Stands a small circuit board upright behind the front wall of a robot car. Origin: the board's front face at the car's middle, x rearward, z from the tops of the mounting bosses; mm.

- Board: 44 wide, 15.8 high, 1.6 thick, lower edge at z 1.6. It goes into the holder from above. The two are then set in the car together and slid 2.4 mm forward, which takes the transducers into round holes in the front wall.
- It carries two Ø12 transducers on its front at y ±13.5, z 9.5. Children push them with up to 10 N.
- Bosses for 2.2 mm screws at x 7.2, y ±25. Guide walls beside them stand 57.4 apart.
- A caster well opens upward between the bosses, Ø16 at x 5, y 0, and must be covered against dirt.
- The caster's barbed pegs, Ø5.5, rise 1.1 above z 0 at x 5, y ±16, and need room to spring.
- Room: the lid at z 18.9, another board from x 15.2, and brick sleeves ending at x -2.5 near y ±24, whose pins reach on to x -1.6. Under the lid a socket with its plug hangs down to z 10.3, at x 5.7 to 21.7 and y -24.5 to -19.5.
- 5,000 a year, indoors.

The push on the transducers sets the shape. The foot is 2 mm thick and 57 mm wide, held and kept square by two screws, and centred to 0.2 mm by the guide walls. Two slotted posts, 12 mm high, take the board's edges in 1.9 mm slots with flared tops.

A push of 10 N on one transducer puts about 8 N on the nearer post, 7.5 mm above the foot. A gusset behind each post, 1.2 mm thick, 7.5 mm long and 9 mm high, takes it to the foot: 61 N·mm on 1.2 × 7.5² / 6 = 11 mm³ is about 5 MPa.

A disc 17.6 mm across, part of the foot, covers the caster's well. Two 7.6 mm holes leave the barbs room to spring.

It is injection moulded in ABS. Slots, posts and gussets all open upward, so the mould is two plain halves.

The model, in CadQuery:

```python
"""Sonar holder. A foot with two slotted posts, braced against a push on the transducers; x = 0 is the sonar board's front"""

from math import radians, tan
import cadquery as cq

SIDES = (-1, 1)  # left, right
DRAFT = 0.6  # degrees, on posts, gussets and slots
SLOPE = tan(radians(DRAFT))
PCB = 1.6
PITCH = 8
LENGTH = 136
RIB = 1.2
PILLAR_W = 7.6
SCREW_HOLE = 2.7
CASTER_X = -53.2
PEG_Y = 2 * PITCH
WELL_TOP_D = 16
SONAR_L = 9.5
SONAR_X = -LENGTH / 2 + 0.3 + SONAR_L  # the board's front
HOLDER_T, HOLDER_W, HOLDER_FRONT, HOLDER_BACK, HOLDER_POST = 2, 57, 1.5, 10.4, 12
HOLDER_SEAT, HOLDER_SLOT, GUSSET_H = 1.6, PCB + 0.3, 9
SONAR_W = 44
HOLDER_SCREWS = [(-51, s * 25) for s in SIDES]
HOLDER_ROOF_D = WELL_TOP_D + 1.6


def rib(length, width, height):
    """A drafted wall on z = 0; length and width hold at its top."""
    grow = 2 * height * SLOPE
    return cq.Workplane("XY").rect(length + grow, width + grow).extrude(height, taper=DRAFT)


def gusset(length, width, height):
    """A drafted wall that falls from its height at x = 0 toward +x."""
    return (
        cq.Workplane("XZ")
        .polyline([(0, 0), (length, 0), (length - 0.1, 1), (1, height), (0, height)])
        .close()
        .extrude(width, both=True)
        .intersect(rib(3 * length, width, height))
    )


def slot(z, height, draft):
    """A cutter for the board's slot that widens upward from z."""
    grow = 2 * height * tan(radians(draft))
    return (
        cq.Workplane("XY", origin=(PCB / 2, 0, z))
        .rect(HOLDER_SLOT, SONAR_W + 0.4)
        .workplane(offset=height)
        .rect(HOLDER_SLOT + grow, SONAR_W + 0.4 + grow)
        .loft(ruled=True)
    )


holder = (
    cq.Workplane("XY")
    .box(HOLDER_BACK + HOLDER_FRONT, HOLDER_W, HOLDER_T, centered=(True, True, False))
    .edges("|Z")
    .fillet(2)
    .translate(((HOLDER_BACK - HOLDER_FRONT) / 2, 0, 0))
)
holder = holder.union(
    cq.Workplane("XY").moveTo(CASTER_X - SONAR_X, 0).circle(HOLDER_ROOF_D / 2).extrude(HOLDER_T)
)
for s in SIDES:
    holder = holder.union(
        rib(PCB + 2 * HOLDER_FRONT - 0.4, 3, HOLDER_POST).translate(
            (PCB / 2, s * (SONAR_W / 2 + 0.1), HOLDER_T)
        )
    )
    holder = holder.union(
        gusset(HOLDER_BACK - PCB - 1.3, RIB, GUSSET_H).translate(
            (PCB + 1, s * (SONAR_W / 2 - 0.6), HOLDER_T)
        )
    )
holder = holder.cut(slot(HOLDER_SEAT, HOLDER_POST + HOLDER_T, DRAFT))
holder = holder.cut(slot(HOLDER_POST + HOLDER_T - 1.2, 1.2, 22))  # lead-in
holder = holder.cut(
    cq.Workplane("XY")
    .pushPoints([(CASTER_X - SONAR_X, s * PEG_Y) for s in SIDES])
    .circle(PILLAR_W / 2)
    .extrude(HOLDER_T)
)  # room for the caster's barbs
holder = holder.cut(
    cq.Workplane("XY")
    .pushPoints([(x - SONAR_X, y) for x, y in HOLDER_SCREWS])
    .circle(SCREW_HOLE / 2)
    .extrude(HOLDER_T)
)

result = holder
```
